This is the left end of a welded suction chamber in a street sweeper, 462 mm long and 214 mm high outside, whose folded sheet has upper corners of 6 mm radius. From the chamber's lower front corner, a filter inside a screen 174 mm in diameter enters at 316 mm along and 100 mm up; its lid hangs on four rubber mounts with M6 studs on a 224 mm circle about that centre, at 45° to the horizontal, and shakes by up to 1 mm. A foam ring, 198 mm outside and 178 mm inside, is glued to this end round the filter and seals it to the lid. A 3 mm gusset, welded upright to the outer face at 160 mm along and from 117 to 177 mm up, ties this end to a frame post 50 mm away, against the bin's lift, which presses up on the chamber with up to 2,150 N. A vacuum sensor with an M6 stem goes in at 120 mm along and 127 mm up, the vacuum reaches 3 kPa in damp, dusty air, mounts and sensor must be replaceable from outside with nothing loose to drop into the chamber, and 200 are made a year.

Five threaded parts must be fitted from outside, without loose nuts behind the wall. That decides the thickness: 5 mm of S235 takes five full turns of an M6 thread, so the mounts and the sensor screw straight into the plate.

The vacuum is a minor load. Over the whole wall it comes to 0.099 m² × 3,000 Pa = 297 N, and the chamber's sheet holds the plate along its edges.

The bin's lift is the greater load. Even if this gusset took all of it, 2,150 N × 50 mm = 108 N·m would bend the plate. Its lower edge then bears 108 N·m / 0.214 m = 502 N, which makes 59 N·m at the gusset's foot, 117 mm up. A strip only 100 mm wide has a section modulus of 100 × 5² / 6 = 417 mm³ and is stressed to 141 MPa, against a yield strength of 235 MPa, so 5 mm is enough here too.

The filter's opening is 178 mm across. It leaves 2 mm round the screen, twice the shaking movement. Below it 11 mm of plate remains, enough for the foam ring's width of 10 mm.

The outline equals the chamber's outer section, with the same 6 mm corners. The plate therefore covers the ends of the folded sheet and is welded round from outside. It is a flat laser-cut blank, with the five small holes tapped before welding.

The model, in CadQuery:

```python
"""Filter wall, seen from outside: x runs to the rear, y up, and z = 0 is the inner face.

The origin is the sweeper's; the chamber's lower front corner lies at (-40, 778).
"""

import cadquery as cq

SHEET = 3
TAPPED_T = 5
PLENUM_Z = 775
PLENUM_X = (-40, 422)
PLENUM_TOP = 992
FAN_AT = (276, 878)
SCREEN_D = 174
LID_PCD = 224
VACUUM_AT = (80, 905)

thickness = TAPPED_T

result = (
    cq.Workplane("XY", origin=(PLENUM_X[0], PLENUM_Z + SHEET, 0))
    .box(PLENUM_X[1] - PLENUM_X[0], PLENUM_TOP - PLENUM_Z - SHEET, thickness, centered=False)
    .edges("|Z").edges(">Y").fillet(6)
    .faces(">Z").workplane(origin=(0, 0, 0))
    .pushPoints([FAN_AT]).hole(SCREEN_D + 4)
    .pushPoints([VACUUM_AT]).hole(6)
    .pushPoints([FAN_AT]).rect(1, 1, forConstruction=True)
    .end(2)
    .faces(">Z").workplane(origin=(*FAN_AT, 0))
    .polarArray(LID_PCD / 2, 45, 360, 4).hole(6)
)
```
